- Hangs a spinning spray head under a drone's arm and hides its 4 mm motor lead.
- Datum: axis of the upper cross pin, measured downward.
- Upper end: sits in a rubber bush of 19.5 mm bore, on a 3 mm pin; at most 6 mm of tube may stand above the pin.
- Lower end: enters a socket of 20.2 mm bore, 16 mm deep, with a 3 mm pin at 210 mm, 11 mm above the socket's floor.
- The head weighs about 0.25 kg. Crops may knock it sideways with 20 N, 276 mm below the datum.
- Spray and rinse water run over it.
- Quantity: 600 a year.

The two ends fix a 20 mm outside diameter, and the lead wants a free bore, so a thin tube is the natural form. I saw it from 6061-T6 tube with a 1 mm wall and anodise it. Its 18 mm bore passes the lead easily.

The length is 226 mm: 5 mm above the upper pin, 210 mm between pins, and 11 mm below. Both 3 mm cross holes are drilled in one jig, so that they lie in the same direction.

A 20 N knock gives at most 20 × 0.276 = 5.5 N m. At the upper hole, with the hole in its worst direction, the section modulus is about 216 mm³ and the stress 26 MPa. The tube therefore stays straight while the rubber bush gives way.

CAD program (build123d, mm):

```python
"""Drop tube. z = 0 is its lower end and z points up; the brief's datum, the upper pin's axis, lies at z = 221."""

from math import radians, tan
from build123d import *

DROP_D, DROP_WALL, DROP_L = 20, 1, 226
BUSH_H = 10
DROP_PIN = 3
CAP_SOCKET = 16
CAP_PIN = 5
X = Vector(1, 0, 0)
CUT = Mode.SUBTRACT


def slope(angle):
    return tan(radians(angle))


def boss(at, way, d, length, draft=0, mode=Mode.ADD):
    """A cylinder from a point, or from each of a list of points, along a direction; with draft it narrows on the way."""
    base = (Align.CENTER, Align.CENTER, Align.MIN)
    with Locations(*[Plane(point, z_dir=way) for point in (at if isinstance(at, list) else [at])]):
        if draft:
            Cone(d / 2, d / 2 - length * slope(draft), length, align=base, mode=mode)
        else:
            Cylinder(d / 2, length, align=base, mode=mode)


def hole(at, way, d, depth, draft=0):
    boss(at, way, d, depth, draft, CUT)


DROP_PINS = (CAP_SOCKET - CAP_PIN, DROP_L - BUSH_H / 2)
d = DROP_D
wall = DROP_WALL
length = DROP_L
cross_holes = DROP_PINS
cross_d = DROP_PIN

with BuildPart() as tube:
    with BuildSketch():
        Circle(d / 2)
        Circle(d / 2 - wall, mode=CUT)
    extrude(amount=length)
    for z in cross_holes:
        hole((-d / 2, 0, z), X, cross_d, d)

result = tube.part
```
